A robot's waist ends its turn against a sliding steel latch in the cast base. Two bars, one on each side, must keep that latch down in its channel.

Datum: the channel's centre line and floor.
- The latch's runners are 88 mm wide over all, 35 mm high and 96 mm long. A 62 mm wide dog rises between them.
- Machined shoulders beside the channel lie 35.2 mm up. They run from 44 to 83 mm from the centre line, and 165 mm each way along it.
- A pin sweeps past 19.8 mm above the shoulders.

The latch slides 47 mm each way, and up to 66 mm more in a crash. Then 140 kN pushes it 38 mm above the point that stops it, and its trailing end lifts against each bar with about 37 kN. Quantity: 400 a year.

Each bar lies on its shoulder and overhangs the runner. It starts 32 mm from the centre line, so it covers 12 mm of the runner and clears the dog by 1 mm. The 35.2 mm shoulder leaves the latch 0.2 mm of play. The underside stays unpainted. An even coat would lift the bar by its own thickness and leave the play as it is, but it would creep under the screws and slacken them.

The bar is 50 × 290 × 15 mm, cut by laser. It covers the runner's normal travel, 95 mm each way, and most of a crash. Five countersunk M12 screws at 60 mm pitch hold it, 60 mm from the centre line.

In a crash the load acts 22 mm inside the screws. Spread over 120 mm of bar, less two screw holes, it gives 37,000 × 22 / (80 × 15² / 6) = 271 MPa. S355 holds that; S235 would yield. The bar levers on its outer edge, so two screws take about 37 kN each.

The part in FreeCAD (millimetres):

```python
"""Latch gib. Origin: the middle of its underside, 57 mm from the channel's centre line and 35.2 mm above its floor; x points away from the centre line."""

import FreeCAD as App
import Part
from FreeCAD import Vector

CLEAR = {3: 3.4, 4: 4.5, 5: 5.5, 6: 6.6, 8: 9, 10: 11, 12: 13.5, 16: 17.5, 20: 22}
GIB = (50, 290)
GIB_T = 15
GIB_SCREWS = [(3, y) for y in range(-120, 121, 60)]


def latch_gib_blank():
    width, length = GIB
    blank = Part.makeBox(width, length, GIB_T, Vector(-width / 2, -length / 2, 0))
    corners = [e for e in blank.Edges if e.BoundBox.ZLength > GIB_T / 2]
    return blank.makeFillet(5, corners)


def drilled(piece, points, m, thickness):
    r = CLEAR[m] / 2
    sink = round(2.24 * m, 2)
    sink_depth = sink / 2 - r
    for x, y in points:
        hole = Part.makeCylinder(r, thickness + 2, Vector(x, y, -1))
        countersink = Part.makeCone(r, sink / 2, sink_depth, Vector(x, y, thickness - sink_depth))
        piece = piece.cut(hole).cut(countersink)
    return piece


result = drilled(latch_gib_blank(), GIB_SCREWS, 12, GIB_T)
Part.show(result)
```
